Near the end of its outstroke an air cylinder must trap air to brake its load. This part plugs the exhaust. Distances are from the piston seat that it stands on, toward the rod.

- It sits on a 14.96 mm spigot, clamped between piston and rod shoulder with up to 15 kN. The shoulder is 19.93 mm across.
- It enters a floating rubber seal with a 23.4 mm lip. With the piston at its stop, the near edge of that lip is at 6.8 mm.
- Braking should start about 12 mm before the stop.
- At the stop it lies in a 25 mm chamber, which ends at a bush at 24.7 mm. Exhaust air must still get past.
- It passes the seal at up to 0.5 m/s, greased once for life.
- One per cylinder, 3,000 a year.

The lip has to grip about 12 mm early, so the plug must reach 23.4 mm in diameter near 6.8 + 12 = 18.8 mm. I make it 24 mm in diameter up to 18 mm, then taper it to 22 mm at 21 mm. The taper passes 23.4 mm at 18.9 mm, and its nose enters the lip without touching. The end stays 3.7 mm short of the bush.

At 24 mm it stretches the lip by 0.3 mm a side and leaves 0.5 mm all round in the chamber for air.

The clamp decides the small details. The bore's chamfer at the shoulder is only 0.3 mm, which leaves a seat of 121 mm². There 15 kN gives 124 MPa, about half the yield of 6061-T6. The ring is turned and bored from bar, then anodised for the rubbing lip.

The part in build123d (millimetres):

```python
"""Cushion ring."""

from build123d import *

SPIGOT_D = 15
CUSHION_D, CUSHION_L, CUSHION_NOSE_D, CUSHION_TAPER = 24, 21, 22, 3
RING_EDGE = 0.3  # a small chamfer, which leaves the rod's shoulder a wide seat
CUSHION = [(CUSHION_NOSE_D / 2, CUSHION_L), (CUSHION_D / 2, CUSHION_L - CUSHION_TAPER), (CUSHION_D / 2, 0)]
RING_MOUTH = [(SPIGOT_D / 2 + RING_EDGE, CUSHION_L), (SPIGOT_D / 2, CUSHION_L - RING_EDGE)]

with BuildPart() as ring:
    with BuildSketch(Plane.XZ):
        Polygon(*CUSHION, (SPIGOT_D / 2, 0), *reversed(RING_MOUTH), align=None)
    revolve(axis=Axis.Z)

result = ring.part
```
